Each rotor boom of a drone plugs into a socket on the wing and is drawn tight by hand. This is the part that the hand turns. Datum: the face where boom and socket meet; minus is toward the wing.
- Socket: external thread M36 x 1.5 from 0 to -16, then an O-ring groove to -19.4 with a 32 mm floor and a 2.5 mm cord.
- Boom end: a flange 34 mm in diameter from 0 to +7, then a neck of 31 mm.
- The wing's fairing begins at -24.5, the boom's at +50.
- Bending through the joint: 25 N m at full thrust.
- It must not shake loose, must keep rain out and must turn in gloves, without a tool.
- Dust, rain, 0 to 40 °C. Four per aircraft, 240 a year.

The part is round throughout, so it is turned from 6061 tube, with the thread cut in the same chucking as the bore, and then anodised against wear and weather.

From the boom's side, a 7 mm lip with a 31.3 mm bore passes the neck and pulls on the flange. A relief of 36.2 mm gives the flange room. The M36 thread follows for 15 mm, and a plain skirt runs on to -22, short of the fairing.

That skirt does two jobs. Its 36.2 mm bore leaves 2.1 mm for the 2.5 mm cord, a squeeze of 16%, which brakes the nut against vibration and seals the thread toward the wing. A chamfer at its mouth leads it over the ring.

Toward the boom a plain lip wouldn't keep rain out: it leaves 0.15 mm round the neck, and behind that only metal lies on metal. So beyond the 3 mm that pull on the flange, the lip runs on to +14, with a groove in its bore from +10 to +12, 33.4 mm in diameter, for a 31 x 1.5 mm O-ring. The neck leaves that cord 1.2 mm, a squeeze of 20%. As the nut slides along the neck, this ring passes the holes of a 3 mm cross pin at +30, whose edges could nick it. The boom end's designer is asked to round them by 0.3 mm, and the ring goes on greased.

Outside it is 40 mm; the knurl that gloves need isn't drawn. The wall over the relief is 1.9 mm; as a tube it sees 25 N m / 2,070 mm³ = 12 MPa.

CAD program (build123d, mm):

```python
"""Ring nut."""

from functools import cache
from build123d import *

RING_D, RING_Z = 40, (-22, 14)
RING_THREAD = 36
RING_BORE = 31.3
NECK_GROOVE_D, NECK_GROOVE_Z = 33.4, (10, 12)  # for an O-ring 31 x 1.5, which keeps rain out round the boom's neck
RING_RELIEF = 36.2
SOCKET_THREAD_L = 16
FLANGE_T = 7


def turned(*profile):
    """Adds the solid of revolution of an outline (radius, z) to the part being built."""
    with BuildSketch(Plane.XZ) as outline:
        Polygon(*profile, align=None)
    revolve(outline.sketch, Axis.Z)


EDGE = 0.5  # lead-in and broken edges


def ring_nut_outline():
    return [(RING_D / 2 - EDGE, RING_Z[0]), (RING_D / 2, RING_Z[0] + EDGE), (RING_D / 2, RING_Z[1] - 1), (RING_D / 2 - 1, RING_Z[1])]


def ring_nut_skirt():
    """The plain bore that slides over the O-ring, from the mouth to the thread."""
    return [(RING_RELIEF / 2 + EDGE, RING_Z[0]), (RING_RELIEF / 2, RING_Z[0] + 1), (RING_RELIEF / 2, 1 - SOCKET_THREAD_L)]


def ring_nut_lip():
    """The bore round the boom's neck, from the outer end to the flange, with its O-ring's groove."""
    low, high = NECK_GROOVE_Z
    return [(RING_BORE / 2, RING_Z[1]), (RING_BORE / 2, high), (NECK_GROOVE_D / 2, high), (NECK_GROOVE_D / 2, low),
            (RING_BORE / 2, low), (RING_BORE / 2, FLANGE_T)]


@cache
def make_ring_nut():
    with BuildPart() as nut:
        turned(*ring_nut_outline(), *ring_nut_lip(), (RING_RELIEF / 2, FLANGE_T),
               (RING_RELIEF / 2, 0),
               (RING_THREAD / 2, 0), (RING_THREAD / 2, 1 - SOCKET_THREAD_L), *ring_nut_skirt()[::-1])
    return nut.part


result = make_ring_nut()
```
